Flakes and sputtered metal fall on the floor of a coating chamber, and this hood keeps them out of a port there while gas still passes. The port is a Ø24 hole, open straight down from the floor's upper face to a vacuum gauge or roughing valve 130 mm below. The hood must lift out by hand for cleaning, bear argon, oxygen and a vacuum of 1.3e-6 mbar without trapping gas, and carries no load but its own weight; each coater has three such ports, which makes 120 hoods a year.

A cover is wanted that stops falling matter but not gas. The hood is turned from 304 stainless bar and electropolished, so that it can be washed and used again. A Ø23.8 spigot, 10 mm long and chamfered, drops into the port with 0.1 mm of play all round. A Ø28 shoulder rests on the floor, so no screw is needed.

Gas enters by four Ø12 windows. Together they open 4 x 113 = 452 mm², as much as the Ø24 port and more than the hood's own Ø20 bore, so they don't throttle it.

The closed roof is Ø36 and overhangs the windows by 4 mm. The steepest straight path under its edge and over a window's sill falls 15 mm in 8. It meets the port's far wall about 34 mm below the floor, well above the gauge. The sills stand 7 mm above the floor, so flakes lying there don't slide in.

The model, in OpenSCAD:

```openscad
// Port hood. It stands in a floor port, and keeps flakes and sputtered metal out of it.

$fn = 96;

// ISO 2861, KF 25
KF_TUBE = 28;
KF_BORE = 24;

HOOD_D = 36;
HOOD_H = 25;
HOOD_ROOF = 3;
HOOD_SPIGOT = 10;
HOOD_BORE = 20;
HOOD_WINDOW = 12;
HOOD_WINDOW_Z = 13;

spigot = KF_BORE - 0.2;
neck = KF_TUBE;
eaves = HOOD_H - HOOD_ROOF;
eps = 0.01;

// Revolves (diameter, z) points about z.
module turned(points) {
    rotate_extrude()
        polygon([for (p = points) [p[0] / 2, p[1]]]);
}

module hood() {
    difference() {
        turned([
            [0, -HOOD_SPIGOT],
            [spigot - 2, -HOOD_SPIGOT],
            [spigot, 1 - HOOD_SPIGOT],
            [spigot, 0],
            [neck, 0],
            [neck, eaves],
            [HOOD_D, eaves],
            [HOOD_D, HOOD_H],
            [0, HOOD_H]
        ]);

        translate([0, 0, -HOOD_SPIGOT - eps])
            cylinder(d = HOOD_BORE, h = HOOD_SPIGOT + eaves + eps);

        for (a = [0 : 90 : 270])
            rotate([0, 0, a])
                translate([5, 0, HOOD_WINDOW_Z])
                    rotate([0, 90, 0])
                        cylinder(d = HOOD_WINDOW, h = neck - 5);
    }
}

hood();
```
